- Two of these squeeze a slit hub onto a 19 mm motor shaft, which must not slip at 30 N m.
- Hub: 23 mm across over 12 mm of length, then a lip 24 mm across and 1 mm wide at the motor end. The slits let it close.
- The user tightens the clamp with a hex key through two 15 mm holes, one from each side. Both holes lie 17 mm off the hub's axis, on opposite sides of it, and 6.5 mm from the hub's end. Seen from the motor, the right-hand hole is below the axis and the left-hand one above.
- An adapter with a 51 mm bore must slide over the fitted clamp, screws included.
- The clamp turns at 3,000 rpm, so it should balance.
- Dry, some dust; opened and closed at every change of motor.
- 1,000 a year.

Gripping 30 N m on 19 mm needs about 30/(0.12 x 0.019) = 13 kN of squeeze. Two M6 give about 28, and the surplus also closes the hub.

Both halves are the same piece. Each has one clearance hole and one thread, 17 mm either side of the axis, so the two screws point opposite ways. That suits the two key holes and balances the clamp, and the shop makes one part instead of two. It is milled from 42CrMo4 flat bar, because the thread is only 6.4 mm long and is used often; phosphating keeps rust off.

The pair is 47 mm across and 13 mm wide, with a 1.2 mm gap that leaves room to tighten. The screw seats run out through the rim. The heads' corners reach 25.25 mm from the axis, which just passes the 51 mm bore once the screws are run down by hand. A shallow recess, 24.4 mm across, goes round the hub's lip, so the slack clamp stays on.

The part in CadQuery (millimetres):

```python
"""Collar half. Z is the hub's axis: z = 0 is the clamp's end away from the motor, and the hub's end is at z = 13.

COLLAR_Y and HUB_END_Y are the stations of these two ends along the machine; only their difference counts here.
"""

import cadquery as cq

CLEARANCE = {3: 3.4, 4: 4.5, 5: 5.5, 6: 6.6, 8: 9, 10: 11}
EDGE = 0.5
COLLAR_Y, HUB_END_Y, HUB_END = 184, 197, 24
HUB_CLAMP, LIP_WIDTH, LIP_PLAY = 23, 1, 0.2  # the collar lies in a groove, behind a lip that keeps it on while it is slack
COLLAR, COLLAR_GAP = 47, 1.2
COLLAR_SCREW, COLLAR_SCREW_X, COLLAR_SINK, COLLAR_SEAT = 6, 17, 10.6, 7
COLLAR_SEAT_X = COLLAR_SCREW_X + COLLAR_SINK / 2  # the seats run out through the rim
COLLAR_MID_Y = (COLLAR_Y + HUB_END_Y) / 2


def pair(pitch, y=0):
    return [(-pitch / 2, y), (pitch / 2, y)]


COLLAR_SCREW_SEAT = cq.Workplane("XZ", origin=(0, COLLAR_SEAT, COLLAR_MID_Y - COLLAR_Y))


def make_collar_half():
    width = HUB_END_Y - COLLAR_Y
    ring = (
        cq.Workplane("XY")
        .circle(COLLAR / 2)
        .circle(HUB_CLAMP / 2)
        .extrude(width)
        .faces("<Z")
        .edges()
        .chamfer(EDGE)
        .faces(">Z")
        .edges(cq.selectors.RadiusNthSelector(-1))
        .chamfer(EDGE)
    )
    lip = (
        cq.Workplane("XY", origin=(0, 0, width))
        .circle(HUB_END / 2 + LIP_PLAY)
        .extrude(-(LIP_WIDTH + LIP_PLAY))
    )
    other_half = (
        cq.Workplane("XZ", origin=(0, COLLAR_GAP / 2, 0))
        .rect(2 * COLLAR, 2 * COLLAR)
        .extrude(COLLAR)
    )
    return (
        ring.cut(lip)
        .cut(other_half)
        .copyWorkplane(COLLAR_SCREW_SEAT)
        .pushPoints(pair(2 * COLLAR_SEAT_X))
        .slot2D(2 * COLLAR_SINK, COLLAR_SINK)
        .cutBlind(-COLLAR / 2)
        .copyWorkplane(COLLAR_SCREW_SEAT)
        .pushPoints([(COLLAR_SCREW_X, 0)])
        .circle(CLEARANCE[COLLAR_SCREW] / 2)
        .cutBlind(COLLAR_SEAT)
        .copyWorkplane(COLLAR_SCREW_SEAT)
        .pushPoints([(-COLLAR_SCREW_X, 0)])
        .circle(COLLAR_SCREW / 2)
        .cutBlind(COLLAR_SEAT)
    )


result = make_collar_half()
```
